Screws hold the end caps of a compact air cylinder to its barrel, and the machine's bracket is bolted on along the same four axes. Eight go into each cylinder, 48,000 a year. Datum: the cap's end face, depth positive.

- The cap has a 12.4 mm pocket, 7 mm deep, then a 7.2 mm hole through 5.75 mm of aluminium.
- The barrel begins at 12.75 mm, with an M7 x 0.75 thread 11 mm deep.
- An M5 bracket screw enters from the end face and must find its thread here.
- Other machines use an M4 cap screw right through instead. Its head, 7 mm across and 4 mm high, must clear a block that comes to rest 3.5 mm above the end face, and dips to 2.9 mm as the cylinder's buffer gives on impact.
- Air pressure pulls with 205 N at proof; the bracket pulls with 103 N when the load is on the rod's axis.
- Nothing may stand above the end face.

At 48,000 a year the head, counterbore and socket are cold headed in 23MnB4 and the outer thread is rolled. Drilling and tapping follow, then quenching and tempering to class 8.8 and zinc plating.

The head is 6.8 ± 0.1 mm high after plating, 0.2 mm less than the pocket is deep. With 0.1 mm of tolerance on the pocket too, it is flush with the end face at worst. A head of 7 mm could stand 0.2 mm above the end face and hold the bracket off the cap. All depths count from the end face, not from the head's top. A counterbore 7.5 mm wide, with its floor at 1.5 mm depth, sinks the M4 head, which then stands 2.5 mm high and clears the block by 1 mm at rest and 0.4 mm on impact. The socket is 5.1 mm across flats: an M5 screw passes it, while the M4 head still rests on a closed rim.

The M5 thread lies between 4.5 and 11.5 mm depth. The outer thread starts only at 11.8 mm, so no section is weakened by both. There the ring between the 6.08 mm core and the 4.2 mm through hole has 15.2 mm². Tightening with 4 N m gives about 2.9 kN, or 190 MPa, far above the air load. A length of 15 mm under the head puts 9.25 mm into the barrel.

The model, in build123d:

```python
"""Collar screw: z = 0 under the head, +z outward; the cap's end face is at z = 7."""

from build123d import *

UP = (Align.CENTER, Align.CENTER, Align.MIN)
DOWN = (Align.CENTER, Align.CENTER, Align.MAX)
M5 = 5.0
M5_CORE = 4.2
END_FACE_Z = 7.0  # the pocket's depth
HEAD_D, HEAD_HEIGHT, HEAD_EDGE = 12.0, 6.8, 0.4  # +-0.1 after plating: flush with the end face at worst
COLLAR_THREAD = 7.0
COLLAR_LENGTH = 15.0
SINK_D, SINK_DEPTH = 7.5, 1.5  # from the end face; sinks the head of an ISO 4762 M4 through bolt to 1 mm under the block at rest
SOCKET_AF, SOCKET_DEPTH = 5.1, 3.0  # for a 5 mm key: passes an M5 screw and leaves the M4 head a closed seat
SOCKET_TOP = END_FACE_Z - SINK_DEPTH
MOUNT_THREAD_DEPTH = 11.5  # from the end face
THREAD_CHAMFER = 0.55

with BuildPart() as screw:
    Cylinder(HEAD_D / 2, HEAD_HEIGHT, align=UP)
    chamfer(screw.edges().filter_by(GeomType.CIRCLE), HEAD_EDGE)
    Cylinder(COLLAR_THREAD / 2, COLLAR_LENGTH, align=DOWN)
    chamfer(screw.edges().sort_by(Axis.Z)[0], THREAD_CHAMFER)
    with BuildSketch(Plane.XY.offset(SOCKET_TOP)):
        RegularPolygon(SOCKET_AF / 2, 6, major_radius=False)
    extrude(amount=-SOCKET_DEPTH, mode=Mode.SUBTRACT)
    with Locations((0, 0, END_FACE_Z)):
        Hole(SINK_D / 2, SINK_DEPTH)
        Hole(M5 / 2, MOUNT_THREAD_DEPTH)
        Hole(M5_CORE / 2)  # passes an M4 through bolt

result = screw.part
```
